Sun heats the steel roof of an outdoor battery cabinet, and the bay beneath must stay cool. A layer under the rear part of the roof is to hold that heat back. x counts from the cabinet's middle, y from its front, and depth from the roof's underside.

- Assume that the roof gets 20 K hotter than the air in the bay.
- Leave the two pressure relief openings free; they end at y = 505 mm.
- Fit between a cross beam that ends at y = 546 mm, side rails at x = ±420 mm, and screw heads on the rear rail that reach forward to y = 1,352 mm.
- Stay clear of a gas sensor, whose head comes up to a depth of 31 mm.
- Let the roof be lifted off and set down again with the layer on it.
- 500 a year, for -20 to +40 °C outside.

I fill the roof between the cross beam and the rear rail with one plain foam board, cut from sheet and glued to the steel. It then comes off with the roof.

The board is 830 mm wide and 780 mm long. That leaves 5 mm to each side rail, 9 mm to the beam and 17 mm to the screw heads at the rear, so it doesn't catch when the roof is set down. It begins 50 mm behind the relief openings and can't block them.

It is 18 mm thick, which leaves 13 mm above the gas sensor. With foam of about 0.04 W/mK, the heat that comes through is 0.04 x 0.83 x 0.78 m² x 20 K / 0.018 m = 29 W.

There are no holes, because every roof screw in this area stands over a rail, outside the board.

The model, in build123d:

```python
"""Roof insulation. The origin is the middle of its upper face, which lies against the roof's underside, 945 mm behind the cabinet's front."""

from build123d import *

FRAME_W = 920
TUBE = 40
BAY = FRAME_W / 2 - TUBE  # half the clear width
SEAL_GAP = 4
SKIN = 25
PANEL_T = 1.5
PANEL_DEEP = SKIN - SEAL_GAP
INSULATION_T = PANEL_DEEP - 2 * PANEL_T
ROOF_INSULATION_Y = (550, 1340)


def span(size, middle=0):
    return middle - size / 2, middle + size / 2


def block(xs, ys, zs, mode=Mode.ADD):
    with Locations(tuple(sum(ends) / 2 for ends in (xs, ys, zs))):
        Box(*(abs(b - a) for a, b in (xs, ys, zs)), mode=mode)


w = 2 * BAY
h = ROOF_INSULATION_Y[1] - ROOF_INSULATION_Y[0]
inset = 5

with BuildPart() as board:
    block(span(w - 2 * inset), span(h - 2 * inset), (-INSULATION_T, 0))

result = board.part
```
